A robot's forearm tube has to end in something that plugs into the first wrist housing. Let z = 0 be the plane of the housing's screws, with the tube toward plus.

The housing offers a Ø68 socket with its floor at z = -4.5 and its rim face at z = 3.7. Eight M3 screws come in radially through the rim at 27.5°, 67.5° and then every 45°, and their tips reach a radius of 29.3 mm. A rubber ring covers the seam on a Ø83 seat, up to z = 5.2.

The tube begins at z = 35, Ø85 outside and bored Ø80 for 13 mm; that joint is permanent. Wires with small plugs pass through the centre. The wrist turns about an axis across the tube and gives way at 95 N m; take that as the load on this seam, which it bends. Yearly need: 4,000. The outside sees dust and splashes.

Everything here is round except the screw holes, so I turn it from thick 6061-T6 tube, which can be welded to the forearm. At the tube end a 12 mm spigot of Ø79.9 centres the tube and backs the weld.

The wrist end is Ø67.97, a close slide in the socket. It seats on the socket floor, and its shoulder at z = 4 stays 0.3 mm off the rim, so the two faces don't fight. The Ø83 step beside the shoulder carries the edge of the rubber ring.

The wall at the screws is 7 mm, from Ø54 to Ø68, which gives the M3 screws 4.7 mm of thread. The 95 N m bends the seam, so the screws farthest from the bending axis carry the most: 2 × 95 / 0.034 / 8 = 700 N each in shear, still little for an M3. The first hole is 5° off the even pitch, so the wrist goes on in only one position. I drill the threads after welding to keep them in place.

CAD program (build123d, mm):

```python
"""Wrist spigot."""

from types import SimpleNamespace
from build123d import *

SHOULDER_HEIGHT, UPPER_ARM, FOREARM = 180.7, 612.7, 571.6
UPPER_ARM_OFFSET = 176
FOREARM_OFFSET = 39.3
WRIST_OFFSET = 174.2
WRIST_HEIGHT = 119.9
FOOT_TURN, POSE = -16, (99, 162.5, -69, -119, -135, 22)
CLUTCH_SPRING_H = 2


def wave(outer, width, strip, count, height, newtons):
    """A nest of wave washers, and its force at its working height."""
    return SimpleNamespace(outer=outer, width=width, strip=strip, count=count, height=height, newtons=newtons)


LARGE = SimpleNamespace(
    name="Large", r=75.5, wall=4, port_z=87.5, end=7.3, back=6,
    top=178, crown=3, tilt=0, corner=12, rim_z=147, slope=15, post_r=64.5, posts=(30, 90, 150, 210, 270, 330),
    lip_r=61.5, bore_r=53, port_bore_r=48, port_wall=8, teeth=18, clamp_screw_r=68,  # clamped seam
    gear=32, gear_r=71, case_r=66, race_r=58, spline_r=55, flange_r=57.5, inner_r=50, pitch_r=40.6,  # gear
    seat_z=21, spline_w=15, race_w=23.4, brim=3.6, screw=5, screw_length=35, inner_screws=12,
    stator_r=57.5, stack=25, overhang=6.5, ledge=2.8, gap_r=43.5, rotor_r=36, slots=24, poles=28,  # motor
    journal_r=20, bearing_r=26, seal_r=23.5, nose_seal_r=24, hollow_r=14, tube_r=12.5,  # shaft
    flat_r=17, lock_angle=0, arms=4, arm_w=9, arm_root=8, catch_r=42, catch_angle=180, pole_pairs=64,  # brake and encoders
    heat_at=(45, 14), heat_r=9.5, heat_neck_r=6, lid_standoff=36, grommet=6, tie_r=36,
    preload=wave(49.5, 2.5, 0.8, 2, 2.5, 285), clutch=wave(46, 3.8, 0.6, 2, CLUTCH_SPRING_H, 286),
)
MEDIUM = SimpleNamespace(
    name="Medium", r=58, wall=3.5, port_z=70, end=7.3, back=6, port_x=68,
    top=141, crown=4, tilt=5.5, corner=11, rim_z=108, slope=22, post_r=48.5, posts=(45, 135, 225, 315),
    lip_r=45, bore_r=36.5, port_bore_r=33, port_wall=8, teeth=12, clamp_screw_r=50.5,  # clamped seam
    gear=25, gear_r=55, case_r=51, race_r=44.5, spline_r=42.5, flange_r=45, inner_r=38.5, pitch_r=31.8,  # gear
    seat_z=19, spline_w=12, race_w=18.7, brim=3.3, screw=4, screw_length=30, inner_screws=12,
    stator_r=42.5, stack=18, overhang=5.5, ledge=2.2, gap_r=31.5, rotor_r=25.5, slots=18, poles=20,  # motor
    journal_r=15, bearing_r=21, seal_r=18.5, nose_seal_r=17.5, hollow_r=10.5, tube_r=9.5,  # shaft
    flat_r=12.5, lock_angle=180, arms=3, arm_w=8.5, arm_root=8, catch_r=36.5, catch_angle=180, pole_pairs=64,  # brake and encoders
    heat_at=(38, 10.5), heat_r=7.5, heat_neck_r=4, lid_standoff=15, grommet=5, tie_r=23,
    preload=wave(39.5, 2.5, 0.65, 2, 1.9, 230), clutch=wave(36, 3.8, 0.4, 2, CLUTCH_SPRING_H, 174),
)
SMALL = SimpleNamespace(
    name="Small", r=43, wall=3, port_z=65, end=5.5, back=3.3,
    top=119, crown=2, tilt=0, corner=9, rim_z=96, slope=20, post_r=35, posts=(60, 180, 300),
    bore_r=31, port_bore_r=31, port_wall=4.2, teeth=0,  # screwed seam
    gear=17, gear_r=40, case_r=37, race_r=31.5, spline_r=30, flange_r=34, inner_r=27, pitch_r=21.6,  # gear
    seat_z=10, spline_w=7.5, race_w=16, brim=3, screw=3, screw_length=25, inner_screws=8,
    stator_r=30, stack=10, overhang=4.5, ledge=1.8, gap_r=21.5, rotor_r=16.5, slots=18, poles=20,  # motor
    journal_r=10, bearing_r=16, seal_r=14, nose_seal_r=13, hollow_r=7, tube_r=6,  # shaft
    flat_r=8, lock_angle=0, arms=4, arm_w=4.5, arm_root=3, catch_r=24, catch_angle=180, pole_pairs=32,  # brake and encoders
    heat_at=(25.5, 10), heat_r=6.5, heat_neck_r=4, lid_standoff=23, grommet=5, tie_r=17,
    preload=wave(29.5, 2.5, 0.5, 1, 1.5, 90), clutch=wave(26, 3.8, 0.25, 2, CLUTCH_SPRING_H, 72),
)
LARGE.port_x = UPPER_ARM_OFFSET - LARGE.port_z
SMALL.port_x = WRIST_HEIGHT - SMALL.port_z
LONG_PORT_X = WRIST_OFFSET - FOREARM_OFFSET - SMALL.port_z
ELBOW_LEG = UPPER_ARM_OFFSET - FOREARM_OFFSET - MEDIUM.port_z
SLIP = 0.015
LEAD_IN = 0.5
BAND = 1.5
BAND_GAP = 0.3
SPIGOT_R, SOCKET_FLOOR, SOCKET_RIM = 34, -4.5, 3.7
RADIAL_SCREWS = (27.5, 67.5, 112.5, 157.5, 202.5, 247.5, 292.5, 337.5)
LARGE.plugs = {"motor": (45, 0), "port power": (47, -19), "port bus": (47, -32), "shaft power": (32.5, -35.5), "shaft bus": (16.5, -38.5), "brake": (-24.5, -38.5)}
MEDIUM.plugs = {"motor": (38, 0), "port power": (39, -11.5), "port bus": (39, -21), "shaft power": (21, -33), "shaft bus": (9, -38), "brake": (-22, -30)}
SMALL.plugs = {"motor": (25.5, 0), "port power": (27, -10.2), "port bus": (27, -18.3), "shaft power": (17, -21), "shaft bus": (7.5, -23), "brake": (-14, -22)}
BASE_PLATE = (260, 200, 12)
FOOT_H = SHOULDER_HEIGHT - LARGE.port_z
FORE_R = 42.5
FORE_WALL = 3
WRIST_END_LENGTH = 35
TUBE_SPIGOT, TUBE_SEAT, WRIST_END_BORE = 12, 0.5, 27
UPPER_SPAN, FORE_SPAN = UPPER_ARM - LARGE.port_x - MEDIUM.port_x, FOREARM - ELBOW_LEG - SMALL.port_x


def port(s, reach=None):
    """The seam of a module's side port."""
    return Pos(reach or s.port_x, 0, s.port_z) * Rot(0, 90, 0)


def turn(angle):
    return Rot(0, 0, angle)


def up(z):
    return Pos(0, 0, z)


def radial(r, angle, z=0):
    """A place on a cylinder, with its z pointing outward."""
    return turn(angle) * Pos(r, 0, z) * Rot(0, 90, 0)


def joint(name, s, housing, output, links, speed, reach=None):
    return SimpleNamespace(name=name, size=s, housing=housing, output=output, housing_link=links[0], output_link=links[1], speed=speed, port=housing * port(s, reach))


FLIP = Rot(180, 0, 0)
PLATE = turn(FOOT_TURN)
FOOT = PLATE * up(BASE_PLATE[2] + FOOT_H)
ELBOW_PORT = Pos(ELBOW_LEG, 0, -ELBOW_LEG) * Rot(0, 90, 0)
J1 = joint("base", LARGE, FOOT * turn(POSE[0]), FOOT, ("shoulder link", "foot"), 120)
J2 = joint("shoulder", LARGE, J1.port * turn(POSE[1]), J1.port, ("upper arm", "shoulder link"), 120)
ELBOW_HOUSING = J2.port * up(UPPER_SPAN) * FLIP * port(MEDIUM).inverse()
J3 = joint("elbow", MEDIUM, ELBOW_HOUSING, ELBOW_HOUSING * turn(POSE[2]), ("upper arm", "forearm"), 180)
FORE = J3.output * ELBOW_PORT
WRIST_1 = FORE * up(FORE_SPAN) * Rot(0, 180, 0) * port(SMALL).inverse()
J4 = joint("wrist 1", SMALL, WRIST_1, WRIST_1 * turn(POSE[3]), ("forearm", "wrist 1 link"), 180)
WRIST_2 = J4.output * port(SMALL, LONG_PORT_X).inverse()
J5 = joint("wrist 2", SMALL, WRIST_2, WRIST_2 * turn(POSE[4]), ("wrist 1 link", "wrist 2 link"), 180, LONG_PORT_X)
WRIST_3 = J5.output * port(SMALL).inverse()
J6 = joint("wrist 3", SMALL, WRIST_3, WRIST_3 * turn(POSE[5]), ("wrist 2 link", "tool link"), 180)
LARGE.seams, MEDIUM.seams, SMALL.seams = (FOOT, J1.port, J2.port), (J3.port, J3.output, FORE), (J4.port, J4.output, J5.output, J6.output)


def section(points, plane=Plane.XZ):
    """A closed outline through (r, z); a third number is a chamfer, or a fillet if negative."""
    with BuildSketch(plane) as sketch:
        Polygon(*[p[:2] for p in points], align=None)
        for r, z, edge in (p for p in points if len(p) > 2):
            corner = sketch.vertices().sort_by_distance((r, z))[0]
            chamfer(corner, edge) if edge > 0 else fillet(corner, -edge)
    return sketch.sketch


def tube_spigot(r, wall, length):
    """From the butt with the tube round the spigot that centres it and backs the weld."""
    spigot = r - wall + TUBE_SEAT - 3 * SLIP
    return [(r, length), (spigot, length), (spigot, length + TUBE_SPIGOT, LEAD_IN), (r - wall - 3, length + TUBE_SPIGOT, LEAD_IN)]


r, s = SPIGOT_R - SLIP, SMALL
with BuildPart() as end:
    revolve(section([(WRIST_END_BORE, SOCKET_FLOOR, LEAD_IN), (r, SOCKET_FLOOR, LEAD_IN), (r, SOCKET_RIM + BAND_GAP), (s.r - BAND, SOCKET_RIM + BAND_GAP), (s.r - BAND, s.end),
                     (FORE_R, s.end), *tube_spigot(FORE_R, FORE_WALL, WRIST_END_LENGTH), (FORE_R - FORE_WALL - 3, 15), (WRIST_END_BORE, 6)]), Axis.Z)
    with Locations([radial(SPIGOT_R, angle) for angle in RADIAL_SCREWS]):
        Hole(1.5, 9)

result = end.part
```
